Please design the dark window on the front of a delivery robot's base. It hides a depth camera, which must see through it at 940 nm, and holds an ultrasonic sensor.

Heights are from the floor, other sizes from the robot's upright axis. The window fills a recess 158.4 wide and 2.6 deep, from height 129.8 to 372. The body's face there lies 268 ahead at the foot, 245 at height 200, 234 at 260 and 230 at the top. Behind the recess's lower lip are three pockets, 17 wide, at -66, 0 and 66; they start 1.35 behind the face, run through the wall and reach from 125.6 up to 138.5. At the top the recess's back is cut away from 367.7 up, 158.8 wide, so that the window can reach inside.

The ultrasonic sensor is a 50 x 22 oval at height 278. At the top, a lidar 50 square stands 178 ahead, flush with height 372, in a deck opening that must be closed; it narrows from 158 wide at 195 ahead to 156 at its end, 165.6 ahead. M3 threads point up at height 368: ±54, 181 ahead, and ±49, 196 ahead. Suitcases knock against the window. 2,000 a year.

Polycarbonate takes the knocks and can be tinted black while passing 940 nm. The curved face, toes and top flange come out of one mould.

The skin is 2.5 mm thick and lies flush in its recess. Three toes, 16 mm wide and 2.2 mm thick, drop 4 mm behind the recess's lower lip, so the foot needs no screws. The panel is held 4 mm high, pushed in and lowered.

The top turns back as a flange, which closes the floor round the lidar through a notch with 0.5 to 1.5 mm of play at each side. Four countersunk M3 screws hold it from above, out of sight from the front. The flange is over 3 mm thick there, enough for heads 1.9 mm deep. Its upper and lower faces slope for release from the mould.

The oval hole has 0.1 mm of play all round, so the sensor can be bonded in.

CAD program (build123d, mm):

```python
"""Sensor panel. Its toes drop behind the edge of the skirt's recess; then its top is screwed down."""

import functools
import math
from build123d import *

FOOT = (112, 255, 273, 254, 30, 30, 27, 23)
SKIRT = (FOOT, (150, 246, 261, 247, 62, 66, 26, 22), (200, 237, 245, 238, 115, 125, 24, 22), (260, 233, 234, 233, 175, 190, 22, 22),
         (320, 231, 231, 231, 218, 226, 22, 22), (370, 230, 230, 230, 230, 230, 22, 22), (420, 230, 230, 230, 230, 230, 22, 22))
REAR_TURNS = (8, 16)  # the least, behind the widest line
SLOT_Z = 372
SLOT_TOP = 396
PANEL_HALF, PANEL_Z, PANEL_T, PANEL_BACK_Y = 79, 130, 2.5, -166
PANEL_SCREWS, PANEL_SCREW_Z = [(s * x, y) for s in (-1, 1) for x, y in ((54, -181), (49, -196))], SLOT_Z - 0.5
TOE_XS, TOE_W, TOE_H, TOE_T, TOE_LIP = (-66, 0, 66), 16, 4, 2.2, 1.5
PANEL_FOOT_Y, PANEL_FOOT_R = -267.7, 420
SONAR_Z = 278
SONAR_W = 50
SONAR_H = 22
DECK_T = 4
DECK_Z = SLOT_Z - DECK_T
LIDAR_Y = -178
LIDAR_W = 50
X = Vector(1, 0, 0)
Z = Vector(0, 0, 1)
CUT, KEEP = Mode.SUBTRACT, Mode.INTERSECT
FAR = 400
CLEAR = {2.5: 2.9, 3: 3.4, 4: 4.5, 5: 5.5, 6: 6.6}
SUNK = {size: 2.24 * size for size in (3, 4, 5)}  # ISO 10642 heads


def tan(degrees):
    return math.tan(math.radians(degrees))


def polar(r, degrees, about=(0, 0)):
    return about[0] + r * math.cos(math.radians(degrees)), about[1] + r * math.sin(math.radians(degrees))


def outline(*corners):
    """A flat face through corners (x, y) or (x, y, radius)."""
    points, spans = [Vector(c[0], c[1]) for c in corners], []
    for k, corner in enumerate(corners):
        p, r = points[k], corner[2] if len(corner) > 2 else 0
        u, v = (points[k - 1] - p).normalized(), (points[(k + 1) % len(points)] - p).normalized()
        half = math.radians(u.get_angle(v)) / 2
        spans.append((p + u * r / math.tan(half), p + (u + v).normalized() * (r / math.sin(half) - r), p + v * r / math.tan(half)) if r else (p,))
    edges = []
    for a, b in zip(spans, spans[1:] + spans[:1]):
        edges += [Edge.make_three_point_arc(*a)] if len(a) > 1 else []
        edges += [Edge.make_line(a[-1], b[0])] if (a[-1] - b[0]).length > 1e-6 else []
    face = Face(Wire(edges))
    return face if face.normal_at().Z > 0 else -face


def symmetric(*half):
    """The outline of which half is the right side, from the bottom up."""
    return outline(*half, *[(-c[0], *c[1:]) for c in half[::-1] if c[0]])


def along_x(face, x0, x1):
    return Solid.extrude(Plane.YZ.offset(x0) * face, X * (x1 - x0))


def along_z(face, z0, z1):
    return Solid.extrude(Plane.XY.offset(z0) * face, Z * (z1 - z0))


def block(x=(-FAR, FAR), y=(-FAR, FAR), z=(0, 1100)):
    return Solid.make_box(*(abs(b - a) for a, b in (x, y, z)), Plane((min(x), min(y), min(z))))


def rod(at, way, d, length, draft=0):
    """A cylinder from at along way; with draft it widens on its way."""
    plane = Plane(Vector(at), z_dir=way)
    return Solid.make_cone(d / 2, d / 2 + length * tan(draft), length, plane) if draft else Solid.make_cylinder(d / 2, length, plane)


def quarter(half, reach, r, front_turn, side_turn):
    """Start, middle and end of a corner arc that lies between a crowned front and a crowned side, then the middle of the side's arc."""
    (c1, s1), (c2, s2) = polar(1, front_turn), polar(1, side_turn)
    u, v, det = half - r * (c2 - s1), reach - r * (c1 - s2), s1 * s2 - (1 - c1) * (1 - c2)
    front_r, side_r = (u * s2 - v * (1 - c2)) / det, (v * s1 - u * (1 - c1)) / det
    start = (front_r * s1, reach - front_r * (1 - c1))
    return [start, polar(r, 45, (start[0] - r * s1, start[1] - r * c1)), *(polar(side_r, a, (half - side_r, 0)) for a in (side_turn, side_turn / 2))]


def section(row, inset=0, z=None):
    height, half, front, rear, front_r, rear_r, *turns = row
    ahead = quarter(half - inset, front - inset, front_r - inset, *turns)
    behind = quarter(half - inset, rear - inset, rear_r - inset, *map(max, turns, REAR_TURNS))
    right = [*behind, (half - inset, 0), *[(x, -y) for x, y in ahead[::-1]]]
    ring = [*right, (0, inset - front), *[(-x, y) for x, y in right[::-1]], (0, rear - inset), right[0]][::-1]
    return Wire([Edge.make_three_point_arc(*[(*p, height if z is None else z) for p in ring[k:k + 3]]) for k in range(0, 20, 2)])


@functools.cache
def hull(rows, inset=0):
    """The smooth solid through the sections, inset under the visible face."""
    return Solid.make_loft([section(row, inset) for row in rows])


def layer(rows, outer, inner, window):
    """What lies in the window between two depths under the visible face."""
    with BuildPart() as skin:
        add(window)
        add(hull(rows, outer), mode=KEEP)
        add(hull(rows, inner), mode=CUT)
    return skin.part


def toes(front, back, low, high, play=0):
    """What lies at the panel's toes, between two depths behind its lower edge and two heights over it."""
    outer, inner = (rod((0, PANEL_FOOT_Y + PANEL_FOOT_R, PANEL_Z + low), Z, 2 * (PANEL_FOOT_R - depth), high - low) for depth in (front, back))
    return [(outer & block((x - TOE_W / 2 - play, x + TOE_W / 2 + play), (-FAR, 0))).cut(inner) for x in TOE_XS]


def panel_flange():
    """The panel's top, which closes the slot's floor round the lidar."""
    with BuildPart() as flange:
        add(along_z(symmetric((PANEL_HALF, -240), (PANEL_HALF - 1.5, PANEL_BACK_Y), (LIDAR_W / 2 + 1.5, PANEL_BACK_Y), (LIDAR_W / 2 + 0.5, LIDAR_Y - LIDAR_W / 2 - 0.5)), DECK_Z - 1, SLOT_Z + 1))
        add(along_x(outline((-240, DECK_Z - 0.4), (PANEL_BACK_Y, DECK_Z + 0.4), (PANEL_BACK_Y, SLOT_Z + 1), (-240, SLOT_Z + 1)), -FAR, FAR), mode=KEEP)
        add(hull(SKIRT, PANEL_T / 3), mode=KEEP)
    return flange.part


drilled = True

with BuildPart() as panel:
    add(layer(SKIRT, 0, PANEL_T, block((-PANEL_HALF, PANEL_HALF), (-FAR, 0), (PANEL_Z, SLOT_Z))))
    add(panel_flange())
    add(toes(TOE_LIP, TOE_LIP + TOE_T, -TOE_H, TOE_H - 0.5))
    add(along_x(outline((-240, SLOT_Z), (-160, SLOT_Z - 0.8), (-160, SLOT_TOP), (-240, SLOT_TOP)), -FAR, FAR), mode=CUT)  # draft
    with BuildSketch(Plane.XZ):
        with Locations((0, SONAR_Z)):
            SlotOverall(SONAR_W + 0.2, SONAR_H + 0.2)
    extrude(amount=FAR, mode=CUT)
    if drilled:
        with Locations(*[(*p, PANEL_SCREW_Z) for p in PANEL_SCREWS]):
            CounterSinkHole(CLEAR[3] / 2, SUNK[3] / 2, DECK_T + 1, 90)

result = panel.part
```
